A clear plastic bin slides forward out of a cabinet and must not fall into the user's hands. This part halts it. Measure from the foot of the stopping face, on the floor's surface, in mm.

1. The bin has a cross bar 93 wide, with its lower edge 0.75 above the floor. The part must catch it on the way out.
2. When the user lifts the bin by 3, the bar must pass over.
3. On the way in, the bar must ride over by itself. A second bar, 3.75 above the floor, must pass untouched.
4. The floor is 3 thick and ends 9.5 in front of the stopping face. It has a slot 30.4 x 3.4 centred 3.5 in front of that face. Nothing may show below.
5. Slide tapes begin 41.5 to either side of the middle.
6. The user pulls with up to 15 N. Four go in each cabinet, 700 a year.

It has to be steep on one side, sloped on the other and keyed into the floor. That is awkward to cut from sheet, and 700 small pieces a year don't pay for a mould, so it is printed from nylon powder. Nylon is tough, and the bin's bar slides over it easily.

The stopping face is 3 mm high. It overlaps the low bar by 2.25 mm, and both the lifted bar and the second bar clear it by 0.75 mm.

Towards the front the top slopes down at 19 degrees to a nose 0.4 mm high, below the bar's edge, so an incoming bin climbs it. The wedge is 9 mm long and stays on the floor.

It is 60 mm wide and keeps clear of the tapes. A tab of 30 x 3 mm is bonded into the slot and ends 0.2 mm above the floor's underside. Against 15 N its 90 mm2 see under 0.2 MPa.

The model, in build123d:

```python
"""Bin stop. A bin that goes in rides over its slope; the origin is the foot of its upright face."""

from build123d import *

LINER_T = 3
TAB_PLAY = 0.2
STOP_W = 60
STOP_L = 9
STOP_H = 3
STOP_NOSE = 0.4
STOP_TAB = (30, 3)
STOP_TAB_AT = -3.5
DOWN = (Align.CENTER, Align.CENTER, Align.MAX)


def outline(corners):
    """A face through corners (x, y) or (x, y, radius)."""
    with BuildSketch(mode=Mode.PRIVATE) as shape:
        with BuildLine():
            Polyline([c[:2] for c in corners], close=True)
        make_face()
        for x, y, *radius in corners:
            if radius:
                fillet(shape.vertices().sort_by_distance((x, y, 0))[0], radius[0])
    return shape.sketch


wedge = Plane.YZ * outline([(0, 0), (0, STOP_H), (-STOP_H / 2, STOP_H), (-STOP_L, STOP_NOSE), (-STOP_L, 0)])
with BuildPart() as stop:
    extrude(wedge, amount=STOP_W / 2, both=True)
    with Locations((0, STOP_TAB_AT)):
        Box(*STOP_TAB, LINER_T - TAB_PLAY, align=DOWN)

result = stop.part
```
